Forearm pads on a clinic table need a skin that is wiped between patients; with two pads to a table, that makes 240 a year, fitted by hand. The padded block under it measures 213 × 103 mm and is 75 mm high, with 21 mm corners, a 12 mm round along the top edge and a 4 mm round along the bottom. Its wooden underside has a rebate all round, 16 mm wide and 1 mm deep, and the pad is screwed down flat on a steel tube.

Wiping calls for a closed surface without open joints on top, so a cover of 1 mm leatherette, sewn from panels with no seam on top, is stretched over the block.

It runs down the sides, round the lower edge and 15 mm into the rebate, where it is stapled. Being as thick as the rebate is deep, the hem ends flush with the wood, and the pad sits flat on its tube.

A piped seam goes all round the sides, 4 mm below the rounded top edge. The cover swells over a cord of 3 mm radius there and stands 1 mm proud of the side. It marks the border between top and side and keeps that line straight when the leather is pulled by hand.

The finished pad is 215 × 105 mm, plus the piping, and 76 mm high.

CAD program (CadQuery, mm):

```python
"""Arm cover."""

import cadquery as cq

BOARD_T = 12
THIN_FOAM_T = 63
SKIN = 1
EDGE_R, UNDER_R = 12, 4  # upper edge of the foam, lower edge of the board
TURN_UNDER = 16  # the cover is stapled into a rebate under the board
WELT_R, WELT_OUT, WELT_IN = 3, 1, 4  # the piped seam between panel and border: radius, how proud, how far from the round edge
PAD_R = 22
ARM_PAD = (215, 105)


def inset(size, by):
    return (
        cq.Sketch()
        .rect(size[0] - 2 * by, size[1] - 2 * by)
        .vertices()
        .fillet(PAD_R - by)
    )


def piping(size, z, out):
    by = SKIN + WELT_R - WELT_OUT
    x, y, r = size[0] / 2 - by, size[1] / 2 - by, PAD_R - by
    path = (
        cq.Workplane("XY", origin=(0, 0, z))
        .moveTo(r - x, -y)
        .lineTo(x - r, -y)
        .tangentArcPoint((r, r))
        .lineTo(x, y - r)
        .tangentArcPoint((-r, r))
        .lineTo(r - x, y)
        .tangentArcPoint((-r, -r))
        .lineTo(-x, r - y)
        .tangentArcPoint((r, -r))
        .close()
    )
    return cq.Workplane("YZ", origin=(r - x, -y, z)).circle(WELT_R + out).sweep(path)


def pad_shape(size, height, out):
    """The upholstered shape with its piping: out is 0 for the cover's inside and SKIN for its outside."""
    top = BOARD_T + height
    return (
        cq.Workplane("XY", origin=(0, 0, SKIN - out))
        .placeSketch(inset(size, SKIN - out))
        .extrude(top - SKIN + 2 * out)
        .edges(">Z")
        .fillet(EDGE_R + out)
        .edges("<Z")
        .fillet(UNDER_R + out)
        .union(piping(size, top - EDGE_R - WELT_IN, out))
    )


height = THIN_FOAM_T

cover = (
    pad_shape(ARM_PAD, height, SKIN)
    .cut(pad_shape(ARM_PAD, height, 0))
    .cut(cq.Workplane("XY").placeSketch(inset(ARM_PAD, TURN_UNDER)).extrude(SKIN))
)

result = cover
```
